- Closes a vacuum port and carries a small furnace on its inner side and an electrical feedthrough on its outer side.
- Port: ISO 3669 CF63, outside 114 mm, eight M8 on a 92.2 circle, recess 82.5, knife edge 77.2.
- Datum: the seal face, heights outward. On the axis, the furnace's hollow stem has a spigot 29.9 across that reaches 4 mm in.
- The feedthrough's round body is 24 across. It starts at 6 mm and goes outward; its pins pass inward through the stem.
- The furnace weighs under 1 kg, centred about 200 mm inside. The port leans 42° from vertical.
- Ultra-high vacuum inside; baked at 200 °C.
- Volume: 16 a year.

Two parts must sit true to one axis, so both seats are turned in a single 316L disc, 114 × 17.5. The knife edge is turned too, so that its tool marks run round the seal and never across it. Holes and test grooves follow on the mill.

- The stem's socket is 30 wide and goes 4 mm in from the seal face. The gasket recess already takes 1.2 of that, so 2.8 mm of wall centres the spigot. The furnace's moment is only 10 N × 0.2 m = 2 N m.
- The feedthrough's bore is 24.1, right through. That leaves a ledge about 3 mm wide, on which the stem lands.
- Eight plain holes of 8.4 take the port's bolts.
- Two shallow grooves across the seal face lead test gas to the gasket.
- The rims are chamfered 0.8.

Both joints are welds, so the only gasket of the unit is the one at the port.

The model, in build123d:

```python
"""Cell flange."""

import math
from collections import namedtuple
from functools import cache
from build123d import *

Flange = namedtuple("Flange", "od thick bolts bolt hole circle recess knife gasket_bore tube wall")
CF63 = Flange(114, 17.5, 8, 8, 8.4, 92.2, 82.5, 77.2, 63.7, 70, 2)
KNIFE_TIP, KNIFE_FLOOR, KNIFE_BACK, KNIFE_ANGLE, KNIFE_ROOT = 0.65, 1.2, 0.3, 20, 0.5
LEAK_W, LEAK_DEEP = 2.5, 0.5  # two grooves let the test gas reach the gasket
FLANGE_EDGE = 0.8
WELD_FIT = 0.1
CELL_STEM_D = 30
CELL_SOCKET = 4
CELL_PLUG_D = 24
ADD = Mode.ADD
CUT = Mode.SUBTRACT
HERE = Location()


def tan(angle):
    return math.tan(math.radians(angle))


def spots(at):
    """One place or a list of them, as locations."""
    return [p if isinstance(p, Location) else Pos(*p) for p in (at if isinstance(at, list) else [at])]


def circle_of(d, count):
    """A bolt circle whose holes straddle the x axis."""
    return [Rot(0, 0, (k + 0.5) * 360 / count) * Pos(d / 2, 0) for k in range(count)]


def rod(d, z0, z1, at=HERE, mode=ADD):
    with Locations(*[p * Pos(0, 0, (z0 + z1) / 2) for p in spots(at)]):
        Cylinder(d / 2, abs(z1 - z0), mode=mode)


def bore(d, z0, z1, at=HERE):
    rod(d, z0, z1, at, CUT)


def block(x0, x1, y0, y1, z0, z1, at=HERE, mode=ADD):
    with Locations(*[p * Pos((x0 + x1) / 2, (y0 + y1) / 2, (z0 + z1) / 2) for p in spots(at)]):
        Box(abs(x1 - x0), abs(y1 - y0), abs(z1 - z0), mode=mode)


def round_blank(d, thick, edge):
    with BuildPart() as blank:
        rod(d, 0, thick)
        if edge:
            chamfer(blank.edges().filter_by(GeomType.CIRCLE), edge)
    return blank.part


@cache
def knife_room(cf):
    tip, wall = cf.knife / 2, cf.recess / 2
    with BuildPart() as room:
        with BuildSketch(Plane.XZ) as section:
            Polygon((0, 0), (wall, 0), (wall, KNIFE_TIP + (wall - tip) * tan(KNIFE_ANGLE)), (tip, KNIFE_TIP), (tip - KNIFE_BACK, KNIFE_FLOOR), (0, KNIFE_FLOOR), align=None)
            fillet(section.vertices().sort_by(Axis.Y)[-1], KNIFE_ROOT)
        revolve(axis=Axis.Z)
    return room.part


def knife_edge(cf, at=HERE):
    """The gasket recess, sunk toward +z of each place."""
    add([p * knife_room(cf) for p in spots(at)], mode=CUT)


def seal_face(cf, at=HERE):
    block(-cf.od, cf.od, -LEAK_W / 2, LEAK_W / 2, 0, LEAK_DEEP, at, CUT)
    knife_edge(cf, at)


def cf_disc(cf, at=HERE, tapped=False, edge=0):
    """A flange with its seal face on z = 0 and its body above."""
    add(at * round_blank(cf.od, cf.thick, edge))
    seal_face(cf, at)
    bore(cf.bolt if tapped else cf.hole, 0, cf.thick, [at * p for p in circle_of(cf.circle, cf.bolts)])


with BuildPart() as flange:
    cf_disc(CF63, edge=FLANGE_EDGE)
    bore(CELL_PLUG_D + WELD_FIT, 0, CF63.thick)
    bore(CELL_STEM_D, 0, CELL_SOCKET)

result = flange.part
```
